This is the right rear foot of a round carrier that parks over a robot vacuum. It holds a swivel caster and an infrared eye. The datum is the carrier's vertical axis at floor level: x to the left, y to the rear, z up.

- Carrier floor: underside at z 104, edge radius 180, rounded by 8 mm below, so that the flat ends at radius 172. It offers pilot holes for 2.9 mm screws at (−104, 113) and (−99, 140).
- Caster: two bearings 5 × 11 × 5 on an upright axis at (−118.5, 127.5), outer faces at z 40 and z 62. The fork below reaches up to z 37 away from its stem; its wheel trails the axis by 9 mm.
- Eye: looks forward through an 18 × 30 mm round-ended window centred at x −137.5, z 71.
- Keep 126 mm from the vacuum's axis at (0, 7), and beyond x −82, where a neighbour stands.
- Load: 54 N upward; 14 N sideways at z 0.
- Needed: 30,000 a year.

Two screws have to reach a floor 60 mm above the foot. Long screws would be costly and springy, so two hollow towers let short ones pass up inside, their heads 2 mm under the carrier's floor.

The rest is a PC-ABS moulding with 2.6 mm walls, 3.25 mm on the round outside, open at the top. The top edge and the towers carry the caster's 54 N into the floor. Tipping on its inner edge, it pulls the screws with 14 × 104 / 17.5 = 83 N. Tipping outward is worse. The foot then turns on a line from the front wall to the rear tower, where the floor's flat ends; the caster's axis lies 4 mm outside that line, its wheel, trailing outward, 13 mm, and the front screw 16.7 mm inside it. That screw alone takes (14 × 104 + 54 × 13) / 16.7 = 129 N; a 2.9 mm screw in a plastic boss holds several times as much.

Its inner corner has a 24 mm radius. A sharp corner at (−84, 96) would lie 122 mm from the vacuum's axis, inside the limit; the rounded one keeps 132 mm.

The foot is at z 44, clear of the swivelling fork. Only the bearing boss reaches down to z 40, with a shoulder between the two bearing seats. The window opening goes through the front wall, so one slide forms it. A lip outside the carrier's edge, up to z 110.5, covers the joint.

The part in CadQuery (millimetres):

```python
"""Right support."""

import math
import cadquery as cq

DRAFT = 0.6
SEAT_DRAFT = 0.52
WALL = 2
LARGE_CLEAR = 3.3
TOWER_TIP, TOWER_BORE = 9.4, 6.2  # a hollow screw tower at its top
BEARING = (5, 11, 5)  # bore, outside, length


def turn(*profile):
    """Revolves a profile of corners (radius, z) about the Z axis."""
    return cq.Workplane("XZ").polyline(profile).close().revolve(360, (0, 0), (0, 1))


def pegs(places, start, end, d, draft=DRAFT):
    """Round posts, d across at their end and wider toward their start by the draft."""
    base = d / 2 + abs(end - start) * math.tan(math.radians(draft))
    post = turn((0, start), (base, start), (d / 2, end), (0, end)).val()
    return cq.Workplane("XY").pushPoints(places).eachpoint(lambda loc: post.moved(loc))


def seats(places, mouth, end, d):
    """Drafted holes for what is pressed in: 0.09 tight at their end."""
    return pegs(places, mouth + math.copysign(0.3, mouth - end), end, d - 0.09, SEAT_DRAFT)


STEM_SPAN = 22
PAN_R = 181
PAN_UNDER = 104
LEG_R = 184
LEG_FOOT = 40
LEG_TOP = 110.5
LEG_WALL = 2.6
STEM_TOP = LEG_FOOT + STEM_SPAN
SUPPORT_FRONT, SUPPORT_INSIDE, SUPPORT_FOOT = 96, 84, 44
REAR_STEM = (118.5, 127.5)
SUPPORT_WINDOW_AT, SUPPORT_WINDOW = (137.5, 71), (18, 30)
SUPPORT_SCREWS = [(104, 113), (99, 140)]


def outer_radius(z):
    """Of the foot's round outside, at a height."""
    return LEG_R - (LEG_TOP - z) * math.tan(math.radians(DRAFT))


def outer_lip(foot):
    """Runs up from the foot, outside the carrier floor's round edge."""
    return turn((PAN_R - 0.1, foot), (outer_radius(foot), foot), (LEG_R, LEG_TOP), (PAN_R + 0.1, LEG_TOP))


def support_form(inset):
    foot, top = SUPPORT_FOOT + inset, PAN_UNDER + (1 if inset else 0)
    inside, front, corner = SUPPORT_INSIDE + inset, SUPPORT_FRONT + inset, 24 - inset
    block = (
        cq.Workplane("XY", origin=(0, 0, top))
        .moveTo(200, front)
        .lineTo(200, 200)
        .lineTo(inside, 200)
        .lineTo(inside, front + corner)
        .tangentArcPoint((inside + corner, front), relative=False)
        .close()
        .extrude(foot - top, taper=1)
        .faces("<Z")
        .edges("not (>X or >Y)")
        .fillet(11 - inset)
    )
    rim = (
        turn(
            (0, foot - 1),
            (outer_radius(foot) - 1.25 * inset, foot - 1),
            (outer_radius(top + 1) - 1.25 * inset, top + 1),
            (0, top + 1),
        )
        .faces("<Z")
        .edges()
        .fillet(4.5 - inset)
    )
    return block.intersect(rim)


def make_left_support():
    # shell and lip
    lip = outer_lip(PAN_UNDER).intersect(
        cq.Workplane("XY", origin=(SUPPORT_INSIDE, SUPPORT_FRONT, PAN_UNDER)).box(
            200 - SUPPORT_INSIDE, 200 - SUPPORT_FRONT, LEG_TOP - PAN_UNDER, centered=False
        )
    )
    support = support_form(0).union(lip).cut(support_form(LEG_WALL))

    # rear stem, with seats for two bearings and a shoulder between
    _, bore, long = BEARING
    stem = [REAR_STEM]
    support = (
        support.union(pegs(stem, SUPPORT_FOOT + 1, LEG_FOOT, bore + 3.2))
        .union(pegs(stem, SUPPORT_FOOT + 1, STEM_TOP, bore + 4.4).intersect(support_form(1)))
        .cut(seats(stem, LEG_FOOT - 1, LEG_FOOT + long, bore))
        .cut(seats(stem, STEM_TOP + 1, STEM_TOP - long, bore))
        .cut(pegs(stem, LEG_FOOT, STEM_TOP, bore - 1.4))
    )

    # hollow towers that take a screw from outside, its head one wall short of their top
    support = (
        support.union(pegs(SUPPORT_SCREWS, SUPPORT_FOOT + LEG_WALL - 0.2, PAN_UNDER, TOWER_TIP))
        .cut(pegs(SUPPORT_SCREWS, SUPPORT_FOOT - 1, PAN_UNDER - WALL, TOWER_BORE))
        .cut(pegs(SUPPORT_SCREWS, PAN_UNDER - 2 * WALL, PAN_UNDER + 1, LARGE_CLEAR, 0))
    )

    # window in the front wall
    x, z = SUPPORT_WINDOW_AT
    width, height = SUPPORT_WINDOW
    window = cq.Workplane("XZ", origin=(x, SUPPORT_FRONT - 1, z)).slot2D(height, width, 90).extrude(-5)
    return support.cut(window)


result = make_left_support().mirror("YZ")
```
